- Insulates a motor winding from the iron of its slot: 460 V, hot spots to 155 °C, varnished afterwards.
- Slot, measured from the motor's axis: begins at radius 31.3, 5.4 mm wide; ends at 45, 9.0 mm wide, with 1.5 mm corners. The sheet stack is 114 mm long and its slot edges are sharp.
- 48 turns of 1.06 mm wire are drawn in through a 2.2 mm mouth and need nearly all the room.
- A separate wedge closes the mouth, inside this part.
- Wire and end sheet should stay 2.5 mm apart along the surface.
- 36,000 a year.

The wire needs the room, so the insulation must be thin and still survive sharp sheet edges at 155 °C. Aramid paper of 0.25 mm does both. It is cut flat like card and creased over a hot form, cheap at this number.

The piece is a channel that follows the floor and both flanks of the slot and stays open toward the bore, where the wires come in. Its legs run right up to radius 31.3, so no bare flank is left beside the wedge. The outer corners have the slot's own 1.5 mm radius, and the paper lies flat without stealing copper room.

It is 120 mm long. That leaves a 3 mm cuff beyond each end of the stack, more than the 2.5 mm asked, where the wires bend over the edge.

The part in CadQuery (millimetres):

```python
"""Slot liner."""

import math
import cadquery as cq

SHEET_T = 0.5
SHEETS = 228
STACK_L = SHEETS * SHEET_T
SLOTS = 24
SLOT_PITCH = 360 / SLOTS
TOOTH_W = 2.8
SLOT_FROM = 31.3
SLOT_TO = 45
SLOT_R = 1.5
PAPER_T = 0.25
LINER_CUFF = 3


def slot_half(u, inset=0):
    """Half the width of a slot at u from the axis, between parallel teeth."""
    a = math.radians(SLOT_PITCH / 2)
    return u * math.tan(a) - (TOOTH_W / 2 + inset) / math.cos(a)


def slot_body(inset=0, start=SLOT_FROM):
    """A slot on +X without its mouth, less inset on flanks and floor."""
    end = SLOT_TO - inset
    return (
        cq.Workplane("XY", origin=(0, 0, -LINER_CUFF))
        .polyline([
            (start, -slot_half(start, inset)),
            (end, -slot_half(end, inset)),
            (end, slot_half(end, inset)),
            (start, slot_half(start, inset)),
        ])
        .close()
        .extrude(STACK_L + 2 * LINER_CUFF)
        .edges("|Z")
        .edges(">X")
        .fillet(SLOT_R - inset)
    )


liner = slot_body().cut(slot_body(PAPER_T, SLOT_FROM - 1))

result = liner
```
